The operator of our jig grinding head reads the slide's coarse offset in a window in the body's side. This part shows it there, and also stops the slide at 0 and at 10 mm.

The slide's side face, 23 mm from the spindle axis, has an M8 hole right through its 11 mm wall. Behind it is the feed spring's pocket, and the spring stays 4.5 mm off that wall. The body's wall starts right at that face. A slot runs through the wall along the travel, 10.4 mm wide and 20 mm long over its round ends. The part must go in through it from outside. The window's floor slopes: over the hole it is 43.3 mm from the slide's face on centre, and 38.8 mm at full offset. Its ticks run along the head's axis.

If the screw is wound hard home, I estimate 8 N m at the key. Over the 1.95 mm lever of thread and collar that is 4.1 kN sideways. There is oil and abrasive dust. Yearly need: 100.

One pin can do both jobs. The slot is 20 mm long and the travel 10 mm, so a 10 mm round pin meets the slot's ends exactly at the two limits. It has 0.2 mm to spare on each side and passes through from outside.

It is 43 mm long. On centre the middle of its face lies 0.3 mm below the window's floor, and at full offset it stands 4.2 mm proud, so it can be seen throughout.

An M8 stud, 11.5 mm long, holds it in the slide. Its end stands 0.5 mm into the pocket, clear of the spring. The thread relief is the weakest section, 6.2 mm across or 30 mm². The stop load shears it at 4,100 / 30 = 137 MPa, but bends it harder. The wall starts at the slide's face and the thread 2 mm inside it, so even a load right at the face gives 4,100 × 2 = 8,200 N mm. Over the relief's section modulus of 23.4 mm³ that is 350 MPa. I choose 42CrMo4 for that, quenched and tempered to a yield point of 900 MPa. Bending alone reaches that if the load centres 3 mm out along the pin, so the stop is to be tested at 8 N m.

The end has a driver slot and, square to it, an engraved index line. The line crosses the whole face, so at most half a turn brings it along the ticks. The thread is then bonded. The pin is turned and blackened.

CAD program (OpenSCAD, mm):

```openscad
// Pointer.

$fn = 96;
eps = 0.1;

STUD_D = 8;
STUD_L = 11.5;
STUD_RELIEF = [6.2, -2, 0];  // root diameter, from z, to z
STUD = [
    [STUD_D - 1.6, -STUD_L],
    [STUD_D, 0.8 - STUD_L],
    [STUD_D, STUD_RELIEF[1]],
    [STUD_RELIEF[0], STUD_RELIEF[1]],
    [STUD_RELIEF[0], STUD_RELIEF[2]]
];
POINTER_D = 10;
POINTER_L = 43;
POINTER = concat(STUD, [
    [POINTER_D, 0],
    [POINTER_D, POINTER_L - 0.5],
    [POINTER_D - 1, POINTER_L]
]);
DRIVER_SLOT = 1.5;
TICK_DEPTH = 0.15;

// Revolves what lies between an outline of [diameter, z] and the axis.
module turned(corners) {
    rotate_extrude()
        polygon(concat(
            [[0, corners[0][1]]],
            [for (c = corners) [c[0] / 2, c[1]]],
            [[0, corners[len(corners) - 1][1]]]
        ));
}

module driver_slot() {
    translate([-DRIVER_SLOT / 2, -POINTER_D / 2 - eps, POINTER_L - DRIVER_SLOT])
        cube([DRIVER_SLOT, POINTER_D + 2 * eps, DRIVER_SLOT + eps]);
}

// A vee across the end face, on both sides of the driver slot.
module index_lines() {
    translate([0, 0, POINTER_L])
        rotate([90, 0, 90])
            linear_extrude(height = POINTER_D + 2 * eps, center = true)
                polygon([
                    [0, -TICK_DEPTH],
                    [TICK_DEPTH + eps, eps],
                    [-TICK_DEPTH - eps, eps]
                ]);
}

difference() {
    turned(POINTER);
    driver_slot();
    index_lines();
}
```
